A motor controller in the drone gets rid of its heat through the flat metal floor above it. The two faces are held 0.8 mm apart, and I want that gap bridged at under 0.3 K/W in total.

From the motor's axis, with 0° toward the arm: the controller's top is a 72 mm disc, cut straight 20 mm from the axis at 0°. At 120° a notch for leads, 26 mm wide, begins 26 mm out. The floor has a 32 mm hole in the middle, where a screw head turns. Three bosses, up to 9 mm across, stand on a 60 mm circle at 60°, 180° and 300°, and must meet the controller directly.

It is shut in, but vibrates and gets hot. Make 4,800 a year.

The gap is fixed, so the filler must be soft enough to take up its tolerance and conduct well. Filled silicone of 3 W/m K does both. I take 1 mm sheet, squeezed by a fifth to 0.8 mm, and cut it with a die.

The outline follows the controller's top, to use all of its area. A 32 mm hole leaves out the middle, where there is no floor to touch and the screw turns. Three notches, 10 mm wide and open to the edge, clear the bosses, so that the pad can't hold the controller off them.

About 2,050 mm² remains. The sheet itself then resists 0.0008 / (3 × 0.00205) = 0.13 K/W, which leaves more than half of the limit for the two contact faces.

The model, in CadQuery:

```python
"""Thermal pad. Carries the controller's heat into the mount's floor: filled silicone of 3 W/m K, under 0.3 K/W in all"""

import cadquery as cq

ESC_PCD = 60
ESC_ANGLES = (60, 180, 300)
ESC_D = 72
ESC_FLAT = 20
ESC_PAD_T = 1
ESC_BOSS_ROOM = 10
PHASE_R = 34
PHASE_ANGLE = 120
PHASE_SLOT = (22, 9)
BASE_PILOT = 32
PHASE = cq.Location((0, 0, 0), (0, 0, 1), PHASE_ANGLE)  # x runs out to the phase leads


def controller_face():
    """The controller seen from above: a flat toward the arm, and a notch for the phase leads."""
    return (
        cq.Sketch()
        .circle(ESC_D / 2)
        .push([(ESC_FLAT + ESC_D / 2, 0)])
        .rect(ESC_D, ESC_D, mode="s")
        .reset()
        .push([PHASE * cq.Location((PHASE_R - 8 + ESC_D / 2, 0, 0))])
        .rect(ESC_D, PHASE_SLOT[0] + 4, mode="s")
        .reset()
    )


face = controller_face()
pilot = cq.Workplane("XY").circle(BASE_PILOT / 2).extrude(ESC_PAD_T)
bosses = (
    cq.Workplane("XY")
    .polarArray(ESC_D / 2, ESC_ANGLES[0], 360, len(ESC_ANGLES))
    .slot2D(ESC_D - ESC_PCD + ESC_BOSS_ROOM, ESC_BOSS_ROOM)
    .extrude(ESC_PAD_T)
)
pad = cq.Workplane("XY").placeSketch(face).extrude(ESC_PAD_T).cut(pilot).cut(bosses)

result = pad
```
